Two rack pistons turn this pinion through 30° and back; between the strokes it slides 7 mm down to couple with a table, then up again. Heights count from the underside of the shift plate that moves it, in the raised position. That plate is 5 thick, with an 82.6 mm bore and a 94 mm rim. The racks have module 2.5, 20°, pitch lines 50 mm from the axis, mid-height 17.2, and teeth 27.7 wide at the tip. It runs on two guide rings 75 mm across, from -1.7 to 7.8 and 32.3 to 41.8. The table's ring gear lies from 49.2 to 54, with 24 inward dogs 5.5 wide, tips on 83.6 mm and roots on 97 mm. At mid-stroke each rack has a tooth gap abreast of the pinion's axis, in line with one of the dogs. There is room from -12.8 to 60.2 and 107 mm across, but only 96 above 46. A shock can reach 200 N m. 500 a year, greased.

Forty teeth of module 2.5 give the 50 mm pitch radius. They are 30.7 long, so they share at least 25 mm with the racks in both positions; 200 N m then makes 4,000 / (25 × 2.5 × 0.39) = 164 MPa at a tooth root. That suits nitriding steel, which also gets a hard skin with little distortion.

The blank is turned and then hobbed. Shoulder and crown are 93 mm across, just inside the 93.75 mm root circle, so the hob passes over them. The crown sits 18.8 mm above the teeth and has 24 slots 6 wide, which leaves the dogs 0.5 play. Raised, it clears the ring gear by 1.5 mm; lowered, it engages by 3.

Below the teeth an 82 mm neck turns in the shift plate, held between the shoulder and a standard 82 mm circlip with 0.3 play. The wall under that groove is only 1.75 mm, but it carries little more than the shifting force. A dimple on the crown times the teeth.

The part in build123d (millimetres):

```python
"""Pinion. Heights count from its lower end, 5.3 below the underside of the shift plate."""

from math import acos, cos, degrees, radians, sin, tan
from build123d import *

def polar(r, *angles):
    return [(r * cos(radians(a)), r * sin(radians(a))) for a in angles]


DOGS = 24
DOG_W = 6
DOG_R = 44.3
MODULE, TEETH, PRESSURE_ANGLE, BACKLASH = 2.5, 40, 20, 0.15
PITCH_R = MODULE * TEETH / 2
PINION_L = 64.5
PINION_BORE = 75
NECK_D = 82
CROWN_D = 93
SHOULDER, FACE, CROWN_FROM = 10.3, (11.3, 42), 60.8
PINION_GROOVE = (78.5, 2.5, 2.65)  # DIN 471 82: diameter, place, width
MARK_D, MARK_ANGLE = 2, 247.5  # timing dimple, between two slots and over a tooth gap; at assembly, with the racks home, it is turned to face a dimple in the housing
PINION_MARK = polar(43.5, MARK_ANGLE)
DOWN = (Align.CENTER, Align.CENTER, Align.MAX)
UNDER = Rot(180, 0, 0)


def on(places, z=0, plane=Plane.XY, under=False):
    """Frames for holes: each at a place of the plane, its z pointing out of the metal."""
    return [plane.location * Pos(*p, z) * (UNDER if under else Rot()) for p in places]


def dimple():
    Cone(0, MARK_D / 2, MARK_D / 2, align=DOWN, mode=Mode.SUBTRACT)


def turned(*profile):
    """A body of revolution about z from (radius, z) corners."""
    with BuildPart() as body:
        with BuildSketch(Plane.XZ):
            Polygon(*profile, align=None)
        revolve(axis=Axis.Z)
    return body.part


def tube(inner, outer, z0, z1):
    return turned((inner / 2, z0), (outer / 2, z0), (outer / 2, z1), (inner / 2, z1))


def gear_outline():
    base, root, tip = PITCH_R * cos(radians(PRESSURE_ANGLE)), PITCH_R - 1.25 * MODULE, PITCH_R + MODULE

    def involute(r):
        return degrees(tan(acos(base / r)) - acos(base / r))

    half = 90 / TEETH - degrees(BACKLASH / 2 / PITCH_R) + involute(PITCH_R)
    flank = [(r, half - involute(r)) for r in (root + 0.9 + (tip - root - 0.9) * k / 4 for k in range(5))]
    foot = flank[0][1] + 1.1  # where the hob's fillet meets the root circle
    with BuildSketch() as outline:
        with BuildLine():
            for a in range(0, 360, 360 // TEETH):
                for s in (-1, 1):
                    side = Spline([polar(r, a + s * b)[0] for r, b in flank])
                    TangentArc(side @ 0, *polar(root, a + s * foot), tangent=-(side % 0))
                ThreePointArc(*polar(tip, a - flank[-1][1], a, a + flank[-1][1]))
                ThreePointArc(*polar(root, a + foot, a + 180 / TEETH, a + 360 / TEETH - foot))
        make_face()
    return outline.sketch


groove_d, groove_z, groove_w = PINION_GROOVE
with BuildPart() as pinion:
    add(tube(0, NECK_D, 0, PINION_L))
    add(tube(0, CROWN_D, SHOULDER, FACE[0]))
    extrude(Plane.XY.offset(FACE[0]) * gear_outline(), FACE[1] - FACE[0])
    add(tube(0, CROWN_D, CROWN_FROM, PINION_L))
    with BuildSketch(Plane.XY.offset(CROWN_FROM)), PolarLocations(DOG_R + 5, DOGS):
        SlotCenterToCenter(10, DOG_W)
    extrude(amount=PINION_L - CROWN_FROM, mode=Mode.SUBTRACT)
    add(tube(groove_d, CROWN_D, groove_z, groove_z + groove_w), mode=Mode.SUBTRACT)
    Hole(PINION_BORE / 2)
    with Locations(on(PINION_MARK, PINION_L)):
        dimple()

result = pinion.part
```
